The glossy front of a plush toy's left eye, through which a printed satin iris is seen.

It sits in a pocket of a black polycarbonate carrier. In mm from the head's centre (across, up), the pocket's wall is 0.05 outside a smooth curve that rounds off the polygon (17, -27), (24, -36), (34, -39), (46, -36), (54.5, -27.5), (55, -19), (49, -12), (41, -8.5), (31, -8.5), (23, -14), (16.5, -20). Inside the wall runs a ledge 0.75 wide, on a sphere of radius 53.8 about (20, -18.5, 7.3), z forward. The carrier's rim ends on a sphere of radius 55 about the same point.

Requirements:
- clear, without distortion over the iris
- no edge that a fingernail can lift
- holds 90 N pulled forward, and a drop on a hard floor
- may stand at most 1 mm proud of the rim
- 300,000 a year

A lens that is pulled at 90 N and dropped on floors should be tough as well as clear, and it has to join a polycarbonate carrier. I mould it in clear polycarbonate and weld it ultrasonically round its margin.

Both faces are spheres about the same centre, 53.8 and 55 in radius. The wall is therefore an even 1.2 mm: no thick middle to sink, and little distortion of the iris. The outer face ends flush with the rim, which leaves nothing for a nail.

The outline is 0.05 inside the nominal curve, so there is 0.1 to the pocket's wall all round. That leaves 0.65 of the ledge under the lens. Round a margin of about 107 mm this gives 70 mm², and 90 N is 1.3 MPa if the whole ring welds. How much of it does must be shown by pull tests.

A plain back would lie full on the ledge, sphere on sphere, and nothing would gather the vibration to start the melt: the 90 N couldn't be relied on. The back therefore has a ridge all round the margin, 0.4 high and 60° to 69° at the crest, with the crest 0.3 inside the edge. I measure its height along the pocket's wall, the way the lens is pressed in, so the whole crest meets the ledge at once. Measured square to the dome, it would touch 0.12 sooner at the outer corner of the eye than at the inner one. The ridge's base is 0.46 wide and fits on the 0.65 of ledge. Its melt is 0.09 mm² in section, and the gap round the lens, 0.1 by at least 1.2, has room for it. As the ridge melts, the lens sinks by 0.4 until it is flush.

The part in build123d (millimetres):

```python
"""Left eye lens. One clear dome, welded to the carrier round its margin. The weld's ridge is drawn as moulded."""

from bisect import bisect
from itertools import accumulate
from build123d import *

LEFT = 1
EYE = ((17, -27), (24, -36), (34, -39), (46, -36), (54.5, -27.5), (55, -19), (49, -12), (41, -8.5), (31, -8.5), (23, -14), (16.5, -20))
EYE_BALL_AT, EYE_BALL_R = (20, -18.5, 7.3), 55  # the sphere of the lens's face
LENS_T = 1.2
RIDGE_H, RIDGE_W, RIDGE_INSET, RIDGE_ROOT = 0.4, 0.46, 0.3, 0.05  # the weld's ridge: height along Z, width of its base, crest from the lens's edge, depth of its root in the lens


def smooth(corners, count):
    """`count` points at even steps round a polygon whose corners are rounded off."""
    ring = [Vector(p) for p in corners]
    for _ in range(4):
        ring = [a * f + b * (1 - f) for a, b in zip(ring, ring[1:] + ring[:1]) for f in (0.75, 0.25)]
    ring.append(ring[0])
    run = [0, *accumulate((b - a).length for a, b in zip(ring, ring[1:]))]
    spots = [(bisect(run, s := run[-1] * k / count) - 1, s) for k in range(count)]
    return [ring[i] + (ring[i + 1] - ring[i]) * ((s - run[i]) / (run[i + 1] - run[i])) for i, s in spots]


def loop(points, tangent=True):
    """A smooth closed curve through points, in four stretches."""
    n, q = len(points), len(points) // 4
    at = lambda k: points[k % n]
    way = lambda k: ((at(k + 1) - at(k - 1)) * 8 - at(k + 2) + at(k - 2)) / 12
    return Wire([Edge.make_spline([at(k + i) for i in range(q + 1)], [way(k), way(k + q)] if tangent else None, parameters=list(range(q + 1)), scale=False) for k in range(0, n, q)])


def face_up(wire):
    face = Face(wire)
    return face if face.normal_at().Z > 0 else -face


def patch(corners, hand=1, grow=0.0):
    """A flat face with a flowing outline, `grow` larger all round; hand -1 gives its mirror image."""
    ring = smooth([(hand * u, v) for u, v in corners[::hand]], 4 * len(corners))
    out = lambda k: (ring[(k + 1) % len(ring)] - ring[k - 1]).cross(Vector(0, 0, 1)).normalized()
    return face_up(loop([p + out(k) * grow for k, p in enumerate(ring)]))


def prism(face, z0=-100, z1=100):
    """A face of the XY plane drawn straight from z0 to z1."""
    return Solid.extrude(Pos(0, 0, z0) * face.face(), (0, 0, z1 - z0))


def ball(at, radius, hand=1):
    """A sphere whose poles and seam lie away from what is cut from its front."""
    return Pos(hand * at[0], at[1], at[2]) * Rot(0, 90, 0) * Rot(90, 0, 0) * Solid.make_sphere(radius)


def back_line(inset, rise):
    """The edges of a loop that runs `inset` inside the lens's edge, and `rise` in front of its back."""
    ring, (u, v, w) = smooth(EYE, 4 * len(EYE)), EYE_BALL_AT
    out = lambda k: (ring[(k + 1) % len(ring)] - ring[k - 1]).cross(Vector(0, 0, 1)).normalized()
    line = [p - out(k) * (0.05 + inset) for k, p in enumerate(ring)]  # the lens's edge is 0.05 inside the nominal curve
    return loop([Vector(p.X, p.Y, w + rise + ((EYE_BALL_R - LENS_T) ** 2 - (p.X - u) ** 2 - (p.Y - v) ** 2) ** 0.5) for p in line]).edges()


def weld_ridge():
    """Its crest starts the melt. It is equally high all round along Z, the way the lens is pressed in."""
    half = RIDGE_W / 2 * (1 + RIDGE_ROOT / RIDGE_H)
    lines = [back_line(RIDGE_INSET, -RIDGE_H), back_line(RIDGE_INSET - half, RIDGE_ROOT), back_line(RIDGE_INSET + half, RIDGE_ROOT)]
    beside = lambda edge, line: min(line, key=lambda other: (other @ 0.5 - edge @ 0.5).length)
    return Solid(Shell([Face.make_surface_from_curves(edge, beside(edge, lines[k - 1])) for k in range(3) for edge in lines[k]])).fix()


hand = LEFT
face = patch(EYE, hand, -0.05)
at = EYE_BALL_AT
r0 = EYE_BALL_R - LENS_T
r1 = EYE_BALL_R
hand = hand

with BuildPart() as piece:
    add([prism(f, 25, 80) for f in face.faces()])
    add(ball(at, r1, hand), mode=Mode.INTERSECT)
    add(ball(at, r0, hand), mode=Mode.SUBTRACT)
    add(weld_ridge())

result = piece.part
```
